This is the right half of the lid over a driverless vehicle's nose, and it must come off sideways while a laser scanner stays in place, standing up through the lid on the centre line. With x rearward and y to the right from the middle between the drive wheels, the skin below has its front at x -460, its side at y 290 and a corner radius of 150 mm; lugs tapped M4 lie under the lid at (-442, 66) and (-164, 272), the scanner's collar is 82 mm square at (-374, 0), and a loudspeaker of 36 x 62 mm at (-413, 126.5) sounds upward from 15 mm below. A 1.5 mm wall will be welded on top along a line from (-8, 290) along the side to (-116, 290), on to (-265, 80) and from there straight across to the centre, the skin ends at x -60, the wheel's arch ring, welded to the tail's skin, lies just outside y 290 and reaches forward to x -80 at the lid's height, and 150 are needed a year.

The lid has to close the nose with flush screws and pass the scanner from the side. It is a flat plate of 3 mm S235, laser-cut, countersunk, and painted once the wall is welded on. A 90 degree countersink from 4.5 to 9 mm is 2.25 mm deep, which 1.5 mm sheet could not hold.

The outer edge follows the skin. The inner edge stops 1.5 mm short of the centre line, so two such halves leave a 3 mm gap. A notch from x -425 to -323, reaching 50 mm from the centre line, leaves 9 to 10 mm round the scanner's collar and is open to the centre, so the plate slides off sideways. The right half of the tail's skin has to come off first, because its arch ring covers the last 20 mm of the lid's side from outside.

The rear edge runs 7 mm behind the wall's line, giving the wall a ledge to stand on. Along the side it continues as a 15 mm strip to x -60, where the skin ends too. The wall's last 52 mm, from there to x -8, overhang and are not welded to the lid.

A 26 x 59 mm opening lets the loudspeaker out, with a 2.5 mm hole outside each of its corners.

The model, in CadQuery:

```python
"""Right nose top."""

import cadquery as cq

CLEAR = {3: 3.4, 4: 4.5, 5: 5.5, 6: 6.6, 8: 9, 10: 11}  # clearance holes
SKIN = 1.5  # the skin below the lid


def about(half, middle=0):
    return middle - half, middle + half


BODY_X, BODY_Y, BODY_R = 460, 290, 150
NOSE_T = 3
NOSE_END = -60
NOSE_SINK_D = 9
PROW = [(-116, BODY_Y), (-265, 80)]
HUMP_R = 60
HUMP_LEDGE = 7
SIDE_LEDGE = 15
LIDAR_WINDOW = ((-425, -323), about(50))
VENT_X, VENT_Y, VENT_HOLES, VENT_HOLE_D = (-429, -403), (97, 156), (15, 35), 2.5
SLIT_W = 3
LUG_HOLE = 16.5
LUG_X, LUG_Y = BODY_X - SKIN - LUG_HOLE, BODY_Y - SKIN - LUG_HOLE
NOSE_LUGS = [(-LUG_X, 66), (-164, LUG_Y)]
WINDOW_R = 10


def window(u, v, r):
    return (
        cq.Workplane("XY")
        .center(sum(u) / 2, sum(v) / 2)
        .rect(u[1] - u[0], v[1] - v[0])
        .extrude(NOSE_T)
        .edges("|Z")
        .fillet(r)
    )


def hump_ledge(points, end):
    """The edge of a top plate that runs in under the hump's wall, and on beneath its sides to x = end."""
    (side_x, side_y), (tip_x, tip_y) = points
    slope = (tip_x - side_x) / (side_y - tip_y)
    return [
        (end, side_y),
        (end, side_y - SIDE_LEDGE),
        (side_x + HUMP_LEDGE + slope * SIDE_LEDGE, side_y - SIDE_LEDGE),
        (tip_x + HUMP_LEDGE, tip_y),
    ]


ledge = hump_ledge(PROW, NOSE_END)
outline = [
    (-BODY_X, SLIT_W / 2),
    (-BODY_X, BODY_Y),
    *ledge,
    (ledge[-1][0], SLIT_W / 2),
]

part = cq.Workplane("XY").polyline(outline).close().extrude(NOSE_T)
for (x, y), r in [((-BODY_X, BODY_Y), BODY_R), (ledge[2], WINDOW_R), (ledge[3], HUMP_R)]:
    part = part.edges(cq.selectors.NearestToPointSelector((x, y, NOSE_T / 2))).fillet(r)

part = part.cut(window(*LIDAR_WINDOW, 12)).cut(window(VENT_X, VENT_Y, 1.5))

vent_holes = (
    cq.Workplane("XY")
    .center(sum(VENT_X) / 2, sum(VENT_Y) / 2)
    .rarray(2 * VENT_HOLES[0], 2 * VENT_HOLES[1], 2, 2)
    .circle(VENT_HOLE_D / 2)
    .extrude(NOSE_T)
)

result = (
    part.cut(vent_holes)
    .faces(">Z")
    .workplane(origin=(0, 0, NOSE_T))
    .pushPoints(NOSE_LUGS)
    .cskHole(CLEAR[4], NOSE_SINK_D, 90)
)
```
